A food trolley's conveyor hangs from one side on two horizontal bars. This upright holds the rear bar and stands on a castor. Heights are from the upright's lower end.

- An 80 mm square foot plate is welded underneath. Its threaded insert, 40 mm across, stands 20 mm up inside, and the castor's 20 mm stem may rise to 150 mm on the centreline.
- The conveyor bar, 40 mm round, crosses the centreline level at 500 mm and is welded in.
- Two 55 mm square rails, set on edge, meet adjoining faces at 86 mm.
- A separate 6 mm cap plate is welded on the top all round, parallel to its cut, and closes the upright.
- Worst load: 450 N on the bar, 260 mm from the upright's centreline.
- The trolley is hosed daily, so no water may stand on top or run toward the belt.
- Ten are needed a year.

The foot plate suggests an 80 mm square section, and the insert and stem need it hollow. I use 304 tube with a 3 mm wall, sawn to 550 mm on the centreline.

The bar brings 450 N × 260 mm = 117 N m. I pass it through both walls, so they hold it as a couple of about 1.5 kN each, 77 mm apart. A bar butted on one wall would bend that wall alone. The holes are milled to 40.3 mm, which lets the bar slide in and leaves a small gap to weld. They weaken the two walls that work hardest in bending, yet the stress there is only about 8 MPa.

The top is cut at 15°, high on the belt side, so that water leaves outward. On the low side 19 mm of wall still stands above the hole.

The part in CadQuery (millimetres):

```python
"""Tall leg."""

import math

import cadquery as cq

LEG, LEG_WALL, LEG_R = 80, 3, 5
TOP_SLOPE = 15
TALL_TOP = 886
BACK_FOOT_Z = 330
FOOT_T = 6
ARM_D = 40
ARM_Z = 836
ARM_PLAY = 0.3


def square_tube(size, wall, radius, length):
    inner = size - 2 * wall
    bore = cq.Workplane("XY").rect(inner, inner).extrude(length).edges("|Z").fillet(radius - wall)
    return cq.Workplane("XY").rect(size, size).extrude(length).edges("|Z").fillet(radius).cut(bore)


def leg_tube(size, length):
    """An upright whose top slopes up toward +X."""
    rise = size * math.tan(math.radians(TOP_SLOPE))
    above = (
        cq.Workplane("XZ")
        .polyline([
            (-size, length - rise),
            (size, length + rise),
            (size, length + 2 * size),
            (-size, length + 2 * size),
        ])
        .close()
        .extrude(size, both=True)
    )
    return square_tube(size, LEG_WALL, LEG_R, length + size).cut(above)


arm_hole = (
    cq.Workplane("YZ", origin=(0, 0, ARM_Z - BACK_FOOT_Z - FOOT_T))
    .circle((ARM_D + ARM_PLAY) / 2)
    .extrude(LEG / 2, both=True)
)

result = leg_tube(LEG, TALL_TOP - BACK_FOOT_Z - FOOT_T).cut(arm_hole)
```
